We need the box round a positioner's electronics: IP65, 2,000 a year. Origin: shaft axis, z from the box's underside. A 125x80 plate (x −96.5 to 28.5) lies 1 mm below, with sponge in a groove 1 to 4.2 in from its edge, M4 threads at (−80.5, ±25.5), (19.5, ±31) and 3 mm pins at (−22, ±28). The lid closes at z 43 with M4 screws at (−89.5, ±33); its sponge, 1.2 to 4.3 in from the seam's edge and recessed 0.5, needs pressing 1 mm. A 41 mm hinge leaf seats at x 28.9: M5 at y ±13, z 26.5. In the −x wall: M16x1.5 glands at y ±15, z 31; M12x1.5 vent at y −8, z 11; M4 earth at y 9, z 10. M3 board spacers stand at z 7 on (−36, ±29), (10, ±29), (−67, 0). The box lifts off over 27x15 valves at (−45, 4), (−61.5, 22) and a sensor within x −29 to 11, y ±13.

So many bosses, pads and openings in a thin box, 2,000 times a year, call for a die casting. I use A380, machine the seats and threads, and powder-coat it with the threads and the earth screw's face masked.

The walls are 2.8 mm at the seam and the floor is 2, with 1° of draft outside and 1.5° inside. The wall with the glands is thicker: 4.7 mm remains behind their spot faces, three turns of M16 x 1.5.

Four 8 mm feet span the 1 mm gap under the plate screws, so these clamp metal on metal and the sponge keeps its set height. A tongue 1.5 high on the seam reaches past the sponge's 0.5 recess and presses it by 1 mm.

Pads inside keep the hinge and earth holes blind, so they can't leak. Cores from below hollow the hinge pads and the lid screws' columns, which would otherwise be thick lumps. The floor is open over valves and sensor, so the box lifts straight off.

CAD program (CadQuery, mm):

```python
"""Body. Its underside is z = 0; GLANDS, VENT_AT, EARTH_AT and PIN_Z count Z from the plate's far face, BODY_Z lower."""

import math
import cadquery as cq

M3 = (3, 0.5, 2.5)
M4 = (4, 0.7, 3.3)
M5 = (5, 0.8, 4.2)
M12_FINE = (12, 1.5, 10.5)
M16_FINE = (16, 1.5, 14.5)
DRILL_POINT = 118
EDGE_BREAK = 0.3
LENGTH, WIDTH, CORNER_R = 125, 80, 5
HINGE_END = 28.5
PORT_END = HINGE_END - LENGTH
MID_X = HINGE_END - LENGTH / 2
PLATE_T = 20
GASKET_GAP = 1
BODY_H = 43
BODY_Z = PLATE_T + GASKET_GAP
BODY_SCREWS = [(x, side * y) for x, y in ((-80.5, 25.5), (19.5, 31)) for side in (-1, 1)]  # a key reaches all four past the circuit board on the spacers
BODY_SCREW_CLEAR_D = 4.5
DOWELS = [(-22, -28), (-22, 28)]
DOWEL_CLEAR_D = 3.4
SUPPLY_Y, WORK_Y, EXHAUST_X = 0, 18, -61.5
CROSS_X = -45
VALVE_PORTS = 8
VALVE_FLANGE = (27, 15, 9)
VALVES = [(CROSS_X, SUPPLY_Y + VALVE_PORTS / 2), (EXHAUST_X, WORK_Y + VALVE_PORTS / 2)]  # fill, vent
DRAFT = 1
BODY_CORE_DRAFT = 1.5
BOSS_DRAFT = 4
FLARE = 0.75  # what the draft adds a side at the seam
WALL = 2.8
END_WALL = 5.4
FLOOR_T = 2
ROOT_R = 1
LID_SCREW_INSET = 7
LID_SCREWS = [(PORT_END + LID_SCREW_INSET, side * (WIDTH / 2 - LID_SCREW_INSET)) for side in (-1, 1)]
LID_SCREW_TAP = (9.5, 11)
SCREW_LAND_R = 2.7
TONGUE, TONGUE_H = (1.7, WALL), 1.5  # (from, to), measured in from the seam's edge
PLATE_GROOVE = (1, 4.2)
FOOT_D = 8  # a foot under each body screw spans GASKET_GAP, so the screws clamp metal on metal
CORNER_CORE = (7, 28.5)  # hollows the lid screws' columns from below, inside the gasket's land
CORNER_CORE_INSET = PLATE_GROOVE[1] + CORNER_CORE[0] / 2
CORNER_CORES = [(PORT_END + CORNER_CORE_INSET, side * (WIDTH / 2 - CORNER_CORE_INSET)) for side in (-1, 1)]
SENSOR_WINDOW_AT, SENSOR_WINDOW = (-11, 0), (48, 27)
BOSS_D, BOSS_H = 7.5, 7
GLANDS = [(-15, 52), (15, 52)]  # (Y, Z) in the end wall, M16 x 1.5
VENT_AT, EARTH_AT = (-8, 32), (9, 31)
END_WALL_HOLES = [*[(at, M16_FINE) for at in GLANDS], (VENT_AT, M12_FINE)]
SPOT_FACES, SPOT_DEPTH = [*[(at, 22) for at in GLANDS], (VENT_AT, 19), (EARTH_AT, 11)], 0.25
PAD_W, PAD_T = 10, 12.5  # pads keep the holes of the hinge and earth screws blind
PAD_TAP, EARTH_TAP = (8.2, 9.4), (9, 10)
PAD_CORE_X, PAD_CORE = HINGE_END - 7.2, (6, 21)  # hollows the body's hinge pads from below
HINGE_L = 41
HINGE_SEAT_X, HINGE_SEAT_L = HINGE_END + 0.4, HINGE_L + 0.6
PIN_Z = 61
HINGE_SCREW_OFFSET, HINGE_SCREW_YS = 13.5, (-13, 13)
COLUMNS = [(x, y) for x in (-36, 10) for y in (-29, 29)]
POSTS = [*COLUMNS, (-67, 0)]  # the fifth carries a tab of the circuit board


def point_length(d):
    """Height of a twist drill's cone."""
    return d / 2 / math.tan(math.radians(DRILL_POINT / 2))


def tapped(thread, length, depth):
    """The room of a blind hole that is drilled to a depth, chamfered, and tapped over a length."""
    d, _, pilot_d = thread
    return (
        cq.Workplane("XZ")
        .polyline([(0, 0), (d / 2 + EDGE_BREAK, 0), (d / 2, -EDGE_BREAK), (d / 2, -length), (pilot_d / 2, -length),
                   (pilot_d / 2, -depth), (0, -depth - point_length(pilot_d))])
        .close()
        .revolve(360, (0, 0), (0, 1))
    )


def drafted_disc(d, z, height, angle):
    """A disc at z, drawn up or down and narrowing by the draft angle."""
    end_r = d / 2 - abs(height) * math.tan(math.radians(angle))
    return cq.Workplane(obj=cq.Solid.makeCone(d / 2, end_r, abs(height), cq.Vector(0, 0, z), cq.Vector(0, 0, height)))


def cored(d, z, height, angle):
    """The room that a tapered, round-nosed pin of the die leaves."""
    return drafted_disc(d, z, height, angle).edges(">Z" if height > 0 else "<Z").fillet(ROOT_R / 2)


def rounded(corners, z, grow=0):
    """A wire at z along square corners (x, y, radius), given anticlockwise, and offset outward by grow."""
    points = [cq.Vector(x, y, z) for x, y, _ in corners]
    arcs = []
    for i, (_, _, r) in enumerate(corners):
        before = (points[i] - points[i - 1]).normalized()
        after = (points[(i + 1) % len(points)] - points[i]).normalized()
        centre = points[i] + (after - before) * r
        radius = r + grow * before.cross(after).z
        arcs.append((centre - after * radius, centre + (before - after) * (radius * math.sqrt(0.5)), centre + before * radius))
    edges = []
    for arc, following in zip(arcs, arcs[1:] + arcs[:1]):
        edges.append(cq.Edge.makeThreePointArc(*arc))
        if (following[0] - arc[2]).Length > 1e-6:
            edges.append(cq.Edge.makeLine(arc[2], following[0]))
    return cq.Wire.assembleEdges(edges)


def drafted(corners, z, height, angle):
    """A rounded outline at z, drawn up or down and narrowing by the draft angle."""
    grow = -abs(height) * math.tan(math.radians(angle))
    return cq.Workplane(obj=cq.Solid.makeLoft([rounded(corners, z), rounded(corners, z + height, grow)], True))


def rectangle(x, y, length, width, r):
    """Corners of a rounded rectangle about (x, y)."""
    return [(x + i * length / 2, y + j * width / 2, r) for i, j in ((-1, -1), (1, -1), (1, 1), (-1, 1))]


def seal_outline(inset):
    """The line that runs inset from the seam's edge and passes inside the two lid screws."""
    sx, sy = LID_SCREWS[1]
    bend, notch = LID_SCREW_INSET + FLARE - inset, SCREW_LAND_R + inset
    x0, x1, y1 = sx - bend, HINGE_END + FLARE - inset, sy + bend
    half = [(x1, y1, bend), (sx + notch, y1, bend), (sx + notch, sy - notch, notch), (x0, sy - notch, bend)]
    return half + [(x, -y, r) for x, y, r in reversed(half)]


def floor_windows():
    """Openings in the body's floor: it lifts off over the sensor and the valves, with the circuit board in it."""
    (fill_x, fill_y), (vent_x, vent_y) = VALVES
    dx, dy = VALVE_FLANGE[0] / 2 + 1, VALVE_FLANGE[1] / 2 + 2
    x0, x1 = SENSOR_WINDOW_AT[0] - SENSOR_WINDOW[0] / 2, SENSOR_WINDOW_AT[0] + SENSOR_WINDOW[0] / 2
    y0, y1 = SENSOR_WINDOW_AT[1] - SENSOR_WINDOW[1] / 2, SENSOR_WINDOW_AT[1] + SENSOR_WINDOW[1] / 2
    corners = [
        (vent_x - dx, vent_y - dy), (fill_x - dx, vent_y - dy), (fill_x - dx, fill_y - dy), (x0, fill_y - dy),
        (x0, y0), (x1, y0), (x1, y1), (vent_x + dx, y1), (vent_x + dx, vent_y + dy), (vent_x - dx, vent_y + dy),
    ]
    return [(x, y, 2.5) for x, y in corners]


def on_hinge_seat(y, z):
    return cq.Plane((HINGE_SEAT_X, y, z), (0, 1, 0), (1, 0, 0))


def on_end_wall(y, z):
    """A spot face, in the body's frame."""
    return cq.Plane((PORT_END + SPOT_DEPTH, y, z - BODY_Z), (0, -1, 0), (-1, 0, 0))


def body_outside():
    """What the die's cavity forms: the drafted box on four feet, its corner columns and hinge pads hollowed."""
    seam = rectangle(MID_X, 0, LENGTH + 2 * FLARE, WIDTH + 2 * FLARE, CORNER_R + FLARE)
    box = drafted(seam, BODY_H, -BODY_H, DRAFT)
    for x, y in BODY_SCREWS:
        box = box.union(drafted_disc(FOOT_D, 0, -GASKET_GAP, 10).translate((x, y, 0)))
    for places, (d, depth) in ((CORNER_CORES, CORNER_CORE), ([(PAD_CORE_X, y) for y in HINGE_SCREW_YS], PAD_CORE)):
        for x, y in places:
            box = box.cut(cored(d, 0, depth, 2.5).translate((x, y, 0)))
    return box


def body_room():
    """The room inside the body, less the thick end wall, screw pads and board bosses."""
    x0, x1 = PORT_END - FLARE - END_WALL, PORT_END - FLARE + END_WALL
    end_wall = (
        cq.Workplane("XZ")
        .polyline([(x0, 0), (x1 + BODY_H * math.tan(math.radians(BODY_CORE_DRAFT)), 0), (x1, BODY_H), (x0, BODY_H)])
        .close()
        .extrude(WIDTH / 2, both=True)
    )
    screws = [*[(HINGE_SEAT_X, y, PIN_Z - HINGE_SCREW_OFFSET) for y in HINGE_SCREW_YS], (PORT_END, *EARTH_AT)]
    room = drafted(seal_outline(WALL), BODY_H, FLOOR_T - BODY_H, BODY_CORE_DRAFT).cut(end_wall)
    for x, y, z in screws:
        top = z + PAD_W / 2 - BODY_Z
        room = room.cut(drafted(rectangle(x, y, 2 * PAD_T, PAD_W, 3), top, -top, -BODY_CORE_DRAFT))
        # the two upright corners between the pad and the wall
        corners = cq.selectors.BoxSelector((x - 7, y - PAD_W, FLOOR_T + ROOT_R), (x + 7, y + PAD_W, top - ROOT_R))
        room = room.edges(corners).fillet(1.5 * ROOT_R)
    for x, y in POSTS:
        room = room.cut(drafted_disc(BOSS_D, 0, BOSS_H, BOSS_DRAFT).translate((x, y, 0)))
    return room.edges("<Z").fillet(ROOT_R)


def body_casting():
    tongue = drafted(seal_outline(TONGUE[0]), BODY_H, TONGUE_H, 2).cut(drafted(seal_outline(TONGUE[1]), BODY_H, TONGUE_H, -2))
    return (
        body_outside()
        .cut(body_room())
        .union(tongue)
        .cut(drafted(floor_windows(), 0, FLOOR_T, -BOSS_DRAFT))
    )


body = body_casting()
# From the open side
for x, y in LID_SCREWS:
    body = body.cut(tapped(M4, *LID_SCREW_TAP).translate((x, y, BODY_H)))
for places, d in ((BODY_SCREWS, BODY_SCREW_CLEAR_D), (DOWELS, DOWEL_CLEAR_D), (POSTS, M3[0])):
    body = body.cut(
        cq.Workplane("XY", origin=(0, 0, BOSS_H)).pushPoints(places).circle(d / 2).extrude(-BOSS_H - GASKET_GAP)
    )
# Hinge seat
body = body.cut(
    cq.Workplane("XY").box(2, HINGE_SEAT_L, 2 * BODY_H, centered=(False, True, False)).translate((HINGE_SEAT_X, 0, 0))
)
for y in HINGE_SCREW_YS:
    seat = on_hinge_seat(y, PIN_Z - HINGE_SCREW_OFFSET - BODY_Z)
    body = body.cut(tapped(M5, *PAD_TAP).val().moved(seat.location))
# Spot faces and threads for glands, vent and earth screw
for place, d in SPOT_FACES:
    body = body.cut(cq.Workplane(on_end_wall(*place)).circle(d / 2).extrude(2))
for place, thread in END_WALL_HOLES:
    body = body.cut(cq.Workplane(on_end_wall(*place)).circle(thread[0] / 2).extrude(-END_WALL - 5))
body = body.cut(tapped(M4, *EARTH_TAP).val().moved(on_end_wall(*EARTH_AT).location))

result = body
```
